- Joins a limb to a toy's body, as a bearing that is turned by hand. Used at four legs and the neck.
- Datum: the limb's mounting face, z = 0; the body lies at negative z.
- Body wall: 2 mm thick, hole 20.3 mm. Legs have a 4 mm spacer between wall and limb and need 0.4 mm end play. The neck has a 1.9 mm spacer, and a rubber ring 20 × 3 mm squeezed to 2.5 mm behind the wall.
- A five-pin plug, 11.9 × 4.5 mm, must pass through.
- Limb: accepts two 2.2 mm screws at 6.3 mm radius, and must fit one way only.
- Leg stops: two parallel faces 10.07 mm either side of the axis, starting 10.5 mm along from it; swing ±20°.
- Neck stops: 6.4 mm posts at 18.4 mm radius, 67° either side of middle; swing ±40°.
- Opposite the stops, a round-nosed 3 mm pin presses inward with 10 N. Each leg should click every 10° and hold 0.11 N m.
- Pull: 70 N.
- 500,000 a year.

At half a million a year, one shape for all five joints pays. Acetal slides well on other plastics and wears little, and injection moulding forms every feature in one shot.

The body is 20 mm across and 6.4 mm long, which suits both stacks: 4 + 2 + 0.4 and 1.9 + 2 + 2.5. A 28 mm flange, 3 mm thick, takes the pull behind the wall. The 17 mm bore leaves room for screw heads and wires, and ends in a 2 mm floor for the two screws.

A hollow key, 3 mm high, carries the torque into the limb. Its 12.6 × 5.2 mm slot passes the plug, and unlike corner radii at its two ends allow one position only.

The tab's flanks slope by 20 degrees, so they lie flat on the leg stops. Opposite it, five notches 1.1 mm deep with 45 degree flanks give at least 10 N × 15 mm = 0.15 N m.

The model, in CadQuery:

```python
"""Pivot."""

import math
import cadquery as cq

WALL = 2.0
RIB = 1.2
PIN_DRAFT = 0.6
LEAD_IN = 0.4
SCREW_CLEAR = 2.5
PIVOT_D, PIVOT_BORE, PIVOT_FLANGE, PIVOT_T, PIVOT_TAB_R, PIVOT_SCREW_R = 20, 17, 28, 3, 18, 6.3
PLUG_WAY, KEY_H, KEY_CORNERS = (12.6, 5.2), 3, (2, 0.4)  # a JST PHR-5 plug, 11.9 x 4.5, passes through the hollow key; its unlike ends fit the limb one way only
RING_H = 4
LEG_PLAY = 0.4
PIVOT_L = RING_H + WALL + LEG_PLAY
LEG_RANGE = 20
TAB_FLANK = 10
CLICK_STEP, NOTCH_DEPTH = 10, 1.1


def slope(degrees):
    return math.tan(math.radians(degrees))


r, foot = PIVOT_D / 2, -PIVOT_L - PIVOT_T
root, tip = (TAB_FLANK / math.cos(math.radians(LEG_RANGE)) - x * slope(LEG_RANGE) for x in (0, PIVOT_TAB_R))
base = cq.Workplane("XY", origin=(0, 0, foot))

# flange and tab, with the click notches
tab = base.polyline([(0, -root), (PIVOT_TAB_R, -tip), (PIVOT_TAB_R, tip), (0, root)]).close().extrude(PIVOT_T)
flange = base.circle(PIVOT_FLANGE / 2).extrude(PIVOT_T).union(tab).faces(">Z").edges().chamfer(LEAD_IN)
notches = (
    base.polarArray(PIVOT_FLANGE / 2, 180 - LEG_RANGE, 2 * LEG_RANGE, 2 * LEG_RANGE // CLICK_STEP + 1)
    .polygon(4, 2 * NOTCH_DEPTH)
    .extrude(PIVOT_T)
)

journal = (
    cq.Workplane("XZ")
    .polyline([(0, -PIVOT_L), (r, -PIVOT_L), (r - 0.08, -0.4), (r - 0.5, 0), (0, 0)])
    .close()
    .revolve(360, (0, 0, 0), (0, 1, 0))
)

# The key that carries a limb's torque, in line with the tab
key = (
    cq.Workplane("XY")
    .rect(*(size + 2 * RIB for size in PLUG_WAY))
    .extrude(KEY_H)
    .edges("|Z and <X").fillet(KEY_CORNERS[0])
    .edges("|Z and >X").fillet(KEY_CORNERS[1])
    .faces(">Z").edges().chamfer(0.3)
)

# the bore and the plug's way, both larger toward the foot
bore_h = -WALL - foot
bore = base.circle(PIVOT_BORE / 2 + bore_h * slope(PIN_DRAFT)).extrude(bore_h, taper=PIN_DRAFT)
way_h = KEY_H + WALL + 0.5
plug_way = (
    cq.Workplane("XY", origin=(0, 0, KEY_H - way_h))
    .rect(*(size + 2 * way_h * slope(PIN_DRAFT) for size in PLUG_WAY))
    .extrude(way_h, taper=PIN_DRAFT)
)
screws = base.pushPoints([(0, PIVOT_SCREW_R), (0, -PIVOT_SCREW_R)]).circle(SCREW_CLEAR / 2).extrude(KEY_H - foot)

result = flange.cut(notches).union(journal).union(key).cut(bore).cut(plug_way).cut(screws)
```
